Anyone who handles the motor should see a standard triangular warning sign on its side. The surface is bare blasted aluminium. Measured rearward from the mounting face, the free flat runs from 1 to 27 mm, where another marking begins; it is 28 mm high. Motors stand side by side with about 5 mm between them, so the sign must not stand out noticeably. The housing can reach 100 °C, and coolant spray and oil reach it for years. We fit one to each motor, 20,000 a year.

Film that sticks on by itself needs no holes in a sealed housing. Polyester withstands 100 °C, oil and coolant, and at 0.1 mm it takes almost nothing from the gap to the next motor.

The label is an equilateral triangle with 15.6 mm sides, the shape of the sign itself. It is 13.5 mm high before rounding, so it fits the 26 x 28 mm flat with a margin that allows it to be placed by hand. The corners are rounded to 0.4 mm, because a sharp point of film is the first place to lift in spray. A steel-rule die cuts the outline from sheet.

The part in CadQuery (millimetres):

```python
"""Warning label."""

from math import cos, radians, sin, sqrt
import cadquery as cq

LABEL_T = 0.1
WARNING_SIDE = 15.6


def polar(r, angle):
    return r * cos(radians(angle)), r * sin(radians(angle))


def warning_corners():
    return [polar(WARNING_SIDE / sqrt(3), angle) for angle in (90, 210, 330)]


label = (
    cq.Workplane("XY")
    .polyline(warning_corners())
    .close()
    .extrude(LABEL_T)
    .edges("|Z")
    .fillet(0.4)
)

result = label
```
